The hub carries a combat robot's blade at 13,400 rpm round a fixed vertical shaft. Heights are from the floor, on the shaft's axis.

- Blade: 5 mm plate at 4 to 9 mm, give or take 0.4 mm in thickness, with a hexagonal hole 25 mm across flats, 3.5 mm corner radii. A ring below clamps it with six M3 x 16 screws on a 33 mm circle, whose tips reach 17.5 mm.
- Bearings, 22 mm outside: needle at 3 to 16 mm, ball at 18.5 to 24.5 mm, a spacer between. Their outer rings turn under the belt's pull and mustn't creep.
- Belt: HTD 3M, 213 mm long, 6 mm wide, at 14.1 to 20.1 mm. Motor pulley: 34.4 mm pitch diameter, 46.5 mm away. The belt must slip on a hit.
- Room: 23.5 mm radius above 16 mm; a plate at 27 mm.
- Hits of 3,000 N sideways at the blade. Keep it light.

Bearing seat and belt drum have to run true at 13,400 rpm, so both are turned in one chucking, from 7075-T6 for strength at low weight. Hexagon and threads are milled afterwards.

A toothed drum can't slip, so this one is smooth. The belt's length sets its size: 2 × 46.5 + π (34.4 + 41.9) / 2 = 213 mm. The teeth ride on their tips, 1.6 mm inside the pitch line, which gives 38.7 mm. Flanges of 44 and 42 mm guide the belt in a 7 mm channel.

The seat is held to 21.978 to 21.991 mm, a press fit that stops creep. A 19.5 mm shoulder at the top stops the ball bearing.

The hexagon is 24.94 mm across flats and carries the torque, so the screws only clamp. It starts at 4.4 mm, so that a thin blade is still clamped. Only 1.5 mm of metal remains between its flats and the seat; the needle bearing's ring backs that wall.

The part in CadQuery (millimetres):

```python
"""Blade hub."""

import math
import cadquery as cq

LEAD_IN = 0.3
BLADE_T = 5
BLADE_Z = 4
DRIVE_AF = 25
DRIVE_CORNER = 3.5
DRIVE_PLAY = 0.06
BLADE_PCD, BLADE_SCREWS, BLADE_THREAD = 33, 6, 9.5
BEARING_OD = 22
BEARING_W = 6
NEEDLE_W = 13
SPACER_H = 2.5
SHOULDER_D = 19.5
SKID_H = 3
BEARING_Z = SKID_H + NEEDLE_W + SPACER_H
SEAT_TOP = BEARING_Z + BEARING_W
SEAT_D = BEARING_OD - 0.015
PLATE_SPREAD = 0.4  # the hexagon stops short by this, so that the thinnest plate is still clamped
HUB_FLANGE_D, DRUM_D, DRUM_FLANGE_D, HUB_NECK_D = 44, 38.7, 42, 27
HUB_Z = [BLADE_Z + PLATE_SPREAD, BLADE_Z + BLADE_T, 13.6, 20.6, 22, SEAT_TOP + 1]  # foot, flange, drum, upper flange, neck, top


def polar(radius, angle, centre=(0, 0)):
    return (centre[0] + radius * math.cos(math.radians(angle)), centre[1] + radius * math.sin(math.radians(angle)))


def circle_of(pcd, count, start=0, centre=(0, 0)):
    return [polar(pcd / 2, start + 360 * k / count, centre) for k in range(count)]


def half_section(points):
    """The section of a turned piece, from (radius, z) corners."""
    return cq.Workplane("XZ").polyline(points).close()


BLADE_HOLES = circle_of(BLADE_PCD, BLADE_SCREWS, 30)


def drive_outline(across):
    """The hexagon by which the hub drives the blade."""
    corners = circle_of(across / math.cos(math.radians(30)), 6)
    return cq.Sketch().polygon(corners + corners[:1]).vertices().fillet(DRIVE_CORNER)


foot, flange, drum, upper, neck, top = HUB_Z

body = half_section([
    (0, flange), (HUB_FLANGE_D / 2, flange), (HUB_FLANGE_D / 2, drum), (DRUM_D / 2, drum),
    (DRUM_D / 2, upper), (DRUM_FLANGE_D / 2, upper), (DRUM_FLANGE_D / 2, neck), (HUB_NECK_D / 2, neck), (HUB_NECK_D / 2, top),
    (0, top)]).revolve(360, (0, 0), (0, 1))

bore = half_section([
    (0, foot), (SEAT_D / 2 + LEAD_IN, foot), (SEAT_D / 2, foot + LEAD_IN), (SEAT_D / 2, SEAT_TOP),
    (SHOULDER_D / 2, SEAT_TOP), (SHOULDER_D / 2, top), (0, top)]).revolve(360, (0, 0), (0, 1))

hub = (
    cq.Workplane("XY", origin=(0, 0, foot))
    .placeSketch(drive_outline(DRIVE_AF - DRIVE_PLAY))
    .extrude(flange - foot)
    .faces("<Z").edges().chamfer(LEAD_IN)
    .union(body)
    .cut(bore)
)

screws = cq.Workplane("XY", origin=(0, 0, flange)).pushPoints(BLADE_HOLES)
hub = (
    hub
    .cut(screws.circle(2.5 / 2).extrude(top - flange))
    .cut(screws.circle(3 / 2).extrude(BLADE_THREAD))
)

result = hub
```
